This part closes the underside of a small battery pack that the user swings into an arm prosthesis.

Requirements, from the pack's middle, X to its nose at 35.5 mm:
- It is bonded in a rebate of the pack's case, 65.7 x 30 mm and 1.2 mm deep, centred at X 1.65. It must end flush.
- Inside, it carries a circuit board of 9.4 x 27 mm centred at X 29, and two flat cells of 18 g each.
- The board's four contact pads face outward through it, at X 29 and Y +/-2.25 and +/-6.75.
- Sprung pins with 1.2 mm tips touch these pads: in the arm two pins, on the outer pads; the inner two are for the charger. The pins' 2 mm barrels end 0.6 mm short of the pads. The pack swings in about its front edge through 17 degrees, so the tips arrive from the nose and wipe along X.
- The case's nose has matching channels, 3.2 mm wide.
- The cells must stay covered. 400 a year.

The pins decide the shape. Round holes over the pads would catch the tips as the pack swings, so each pad gets a slot that runs out through the front edge and meets the channel in the case's nose. The slots are 3.2 mm wide, which leaves 1 mm on each side of a 1.2 mm tip and 0.6 mm on each side of the 2 mm barrel, whose end stands 0.6 mm deep in the slot, and end in a half round just behind the pads. Between them stand strips of 1.3 mm, backed by the board that is bonded on them.

The rest is a plain plate, 65.3 x 29.6 mm, with 0.2 mm for adhesive all round and the rebate's full 1.2 mm of thickness. The cells lie behind the slots, on closed plate. I print it in nylon powder, standing on edge, since a thin plate printed flat tends to warp.

The part in build123d (millimetres):

```python
"""Battery lid."""

from build123d import *

GLUE = 0.1  # bond line
BATTERY_L = 71
BATTERY_W = 32
BATTERY_HEEL = 4.3
BATTERY_LID = 1.2
LAMP_X = 29
POLE_PITCH = 4.5
POLE_WAY = 3.2
POLES = [(1.5 - k) * POLE_PITCH for k in range(4)]  # the pack's pads: plus, the cells' middle and the thermistor for the charger, minus


def prism(length, width, corner, z0, z1, x=0):
    """An upright block with rounded corners."""
    outline = Face(Wire.make_rect(length, width, Plane(origin=(x, 0, z0))))
    return Solid.extrude(outline.fillet_2d(corner, outline.vertices()), (0, 0, z1 - z0))


def pack_room(wall, z0, z1, grown=0.0):
    """The room inside the pack, from its heel to walls of that thickness."""
    return prism(BATTERY_L - BATTERY_HEEL - wall + 2 * grown, BATTERY_W - 2 * wall + 2 * grown, 0.5, z0, z1, (BATTERY_HEEL - wall) / 2)


with BuildPart() as lid:
    add(pack_room(1, 0, BATTERY_LID, -2 * GLUE))
    with BuildSketch(), Locations(*((BATTERY_L / 2, y) for y in POLES)):  # the contacts wipe along these as the pack swings
        SlotCenterToCenter(BATTERY_L - 2 * LAMP_X, POLE_WAY)
    extrude(amount=BATTERY_LID, mode=Mode.SUBTRACT)

result = lid.part
```
